- A toothed plate at the front of each track keeps that track in its lane. This part lets the plate run free on a fixed axle.
- Datum: the middle of the plate, which is 6.35 mm thick and has a 40.3 mm centre hole and four 8.5 mm holes on a 70 mm circle.
- Two flanged ball bearings, 34.925 mm outside with a 38 mm flange, carry it. Their inner rings end at ±37 mm, against the neighbouring wheels. The inner side of each bearing flange is 2.5 mm in from there.
- In a turn the track pushes a tooth sideways with 400 N, 146 mm from the axis.
- It works in mud beside two tyres.
- Two a year.

The sideways push tips the plate with 58 N m. Bearings as far apart as the room allows resist that best: about 60 mm between them, so about 1 kN on each. The hub therefore runs from flange to flange, 37 - 2.5 = 34.5 mm to each side, 69 mm in all.

It is turned from S235. One straight bore of 34.9 mm takes both bearings with a light press of 0.025 mm, and being cut right through it keeps them in line. The bearings' flanges stop them at the hub's ends, so the bore needs no shoulders.

Outside it is 40 mm, which centres the plate and leaves a 2.55 mm wall round the bearings. A 4 mm flange of 86 mm diameter starts 3.175 mm from the datum, so the plate bolted against it lies exactly in the middle. Four 8.5 mm holes take M8 bolts. There is no keyway, since nothing drives this hub.

The model, in build123d:

```python
"""Guide hub. Carries the toothed plate, on two flanged ball bearings"""

from build123d import *

RIM_PCD = 70
RIM_HOLE = 8.5
HUB_D, BEARING_D, PRESS_FIT, FLANGE_D, FLANGE_T = 40, 34.925, 0.025, 86, 4
HUB_SHORT = 9
RING_PROUD = 1
BEARING_LIP = 1.5
TRACK_TOOTH_T = 6.35
LANE = 46
MIDDLE_HUB = LANE - HUB_SHORT                      # from the plate's middle to the outer end of each bearing's inner ring
CHAMFER = 0.8
ON_FLOOR = (Align.CENTER, Align.CENTER, Align.MIN)
BEARING_SEAT, BEARING_OUT = BEARING_D - PRESS_FIT, RING_PROUD + BEARING_LIP
SPROCKET_FACE, GUIDE_HUB = TRACK_TOOTH_T / 2, MIDDLE_HUB - BEARING_OUT
bore = BEARING_SEAT
short = GUIDE_HUB
long = GUIDE_HUB
face = SPROCKET_FACE

with BuildPart() as hub:
    with Locations((0, 0, -short)):
        Cylinder(HUB_D / 2, short + long, align=ON_FLOOR)
    Hole(bore / 2)
    chamfer(hub.edges().filter_by(GeomType.CIRCLE), CHAMFER)
    with BuildSketch(Plane.XY.offset(face)):
        Circle(FLANGE_D / 2)
        Circle(HUB_D / 2, mode=Mode.SUBTRACT)
        with PolarLocations(RIM_PCD / 2, 4):
            Circle(RIM_HOLE / 2, mode=Mode.SUBTRACT)
    extrude(amount=FLANGE_T)

result = hub.part
```
